A small reduction gearbox runs flooded with sea water, without oil, and uses six of these large stage wheels, so 60 a year.

Each wheel is driven by a module 1 pinion, 20° pressure angle. In five stages the pinion has 15 teeth, shifted +0.3, at 37.5 mm centres, for 4:1. In the first it has 12 teeth, shifted +0.3, at 36 mm, for 5:1.

The wheel sits on the 11 mm square end, 8 mm long, of the next pinion and has to turn it. The square's corners are cut off at 12.4 mm across, so each flat is 5.7 mm wide. In one stage it also drives a neighbour through two 3 mm pins, opposite each other on a 9.5 mm radius, which reach 6.5 mm into it.

The next wheel overlaps this one and starts 12 mm farther along the shafts. Torque is at most 3 N m through the square, when a shear pin downstream lets go, and about 2 N m through the pins.

Both ratios and both centre distances call for the same wheel: 60 teeth of module 1, shifted -0.3 to balance the pinions. One part therefore serves all six places, with the pin holes in every wheel though only one uses them.

Acetal runs in water without oil. I turn the blank to 61.4 mm across and hob the teeth, thinned by 0.12 mm for play. At 60 a year a mould wouldn't pay. The wheel is a plain disc, so the hob runs out freely on both sides.

The face is 8 mm wide, the full length of the square, and leaves 4 mm to the next wheel. At 3 N m the teeth carry 100 N, about 31 MPa at the root with a form factor of 0.4.

The square hole is 11.1 mm. At 3 N m the pinion's four flats press on it with about 34 MPa at their edges, if the pressure rises evenly from the middle; acetal yields at about 65. The pin holes are 3.1 mm; at 2 N m each pin presses with 105 N on 3 x 6.5 mm, 5 MPa.

The model, in build123d:

```python
"""Cluster wheel."""

from dataclasses import dataclass
from math import acos, cos, degrees, pi, radians, sin, tan
from build123d import *

wheel = (1, 60, -0.3)
backlash = 0.12
face_w = 8
neck_square = 11
drive_pin_r = 9.5
G18, G14, G38, UNC14 = 9.73, 13.16, 16.66, 6.35
PITCH = {3: 0.5, 4: 0.7, 5: 0.8, 6: 1, 8: 1.25, 10: 1.5, 12: 1.5, UNC14: 1.27, G18: 0.907, G14: 1.337, G38: 1.337}
Z = Vector(0, 0, 1)
ON_FLOOR, HANGING = (Align.CENTER, Align.CENTER, Align.MIN), (Align.CENTER, Align.CENTER, Align.MAX)
SIDES = (-1, 1)


@dataclass
class Bore:
    """A hole from its mouth along a way: plain, reamed (fit) or tapped, with a countersink or a counterbore (d, depth)."""
    at: tuple
    way: Vector
    d: float
    depth: float
    blind: bool = False
    flat: bool = False
    fit: bool = False
    tap: bool = False
    sink: float = 0
    recess: tuple = None
    run_out: float = 0  # how far the tap passes a hole that goes right through

    @property
    def core(self):
        return round((self.d - PITCH[self.d]) * 10) / 10 if self.tap else self.d

    @property
    def drilled(self):
        return self.depth + (2 * PITCH[self.d] if self.tap and self.blind else 0)


def drill(bores):
    """Cuts the holes from the part that is being built."""
    for b in bores:
        with Locations(Plane(b.at, z_dir=-b.way)):
            Cylinder(b.d / 2, b.depth, align=HANGING, mode=Mode.SUBTRACT)
            if b.drilled > b.depth:
                Cylinder(b.core / 2, b.drilled, align=HANGING, mode=Mode.SUBTRACT)
            if b.recess:
                Cylinder(b.recess[0] / 2, b.recess[1], align=HANGING, mode=Mode.SUBTRACT)
            if b.sink:
                Cone(b.d / 2, b.sink / 2, (b.sink - b.d) / 2, align=HANGING, mode=Mode.SUBTRACT)
            if b.blind and not b.flat:
                with Locations((0, 0, -b.drilled)):
                    Cone(0, b.core / 2, b.core / 2 / tan(radians(59)), align=HANGING, mode=Mode.SUBTRACT)


def outline(corners, plane=Plane.XY):
    """A face through corners (u, v); a third number chamfers that corner, or rounds it if negative."""
    with BuildSketch() as sketch:
        with BuildLine():
            Polyline(*[c[:2] for c in corners], close=True)
        make_face()
        for u, v, size in (c for c in corners if len(c) > 2):
            corner = sketch.vertices().sort_by_distance((u, v, 0))[0]
            chamfer(corner, size) if size > 0 else fillet(corner, -size)
    face = sketch.face()
    return plane * (face if face.normal_at().Z > 0 else -face)


def turn(section):
    """Revolves a half section of (radius, z) corners."""
    revolve(outline(section, Plane.XZ), Axis.Z)


def polar(r, angle, about=(0, 0)):
    return about[0] + r * cos(radians(angle)), about[1] + r * sin(radians(angle))


def circle_of(r, count, start=0):
    return [polar(r, start + 360 * k / count) for k in range(count)]


def tip_r(gear):
    m, teeth, shift = gear
    return m * (teeth / 2 + 1 + shift)


def cut_teeth(gear, z0, z1, play=backlash):
    """Cuts involute gaps, 20 degrees, into the blank between two heights; a tooth stands on +X."""
    m, teeth, shift = gear
    r, involute = m * teeth / 2, lambda angle: tan(angle) - angle
    base, root, past = r * cos(radians(20)), r - m * (1.25 - shift), tip_r(gear) + 0.1 * m
    half_tooth = (m * (pi / 2 + 2 * shift * tan(radians(20))) - play) / (2 * r) + involute(radians(20))
    start = max(base, root)
    flank = [polar(q, degrees(pi / teeth - half_tooth + involute(acos(base / q)))) for q in (start + (past - start) * k / 4 for k in range(5))]
    foot = [(u * root / start, v * root / start) for u, v in flank[:1]]
    with BuildSketch() as gap:
        with BuildLine():
            for side in SIDES:
                Spline([(u, side * v) for u, v in flank])
                if root < base:
                    Line(*[(u, side * v) for u, v in foot + flank[:1]])
            for (u, v), middle in ((foot[0], root), (flank[-1], past)):
                ThreePointArc((u, -v), (middle, 0), (u, v))
        make_face()
    with BuildSketch() as gaps:
        with PolarLocations(0, teeth, 180 / teeth):
            add(gap.sketch)
    extrude(Pos(0, 0, z0) * gaps.sketch, z1 - z0, dir=Z, mode=Mode.SUBTRACT)


def rectangle(u0, u1, v0, v1, r=0):
    return [(u, v, -r) if r else (u, v) for u, v in ((u0, v0), (u1, v0), (u1, v1), (u0, v1))]


wheel_row = [(wheel, 0, face_w)]
cluster_wheel_section = rectangle(neck_square / 2, tip_r(wheel), 0, face_w)
cluster_wheel_bores = [Bore((*p, 0), Z, 3.1, face_w) for p in circle_of(drive_pin_r, 2)]


def gear_piece(section, rows, bores=()):
    with BuildPart() as gear:
        turn(section)
        for row in rows:
            cut_teeth(*row)
        drill(bores)
    return gear.part


with BuildPart() as gear:
    add(gear_piece(cluster_wheel_section, wheel_row, cluster_wheel_bores))
    Box(neck_square + 0.1, neck_square + 0.1, face_w, align=ON_FLOOR, mode=Mode.SUBTRACT)

result = gear.part
```
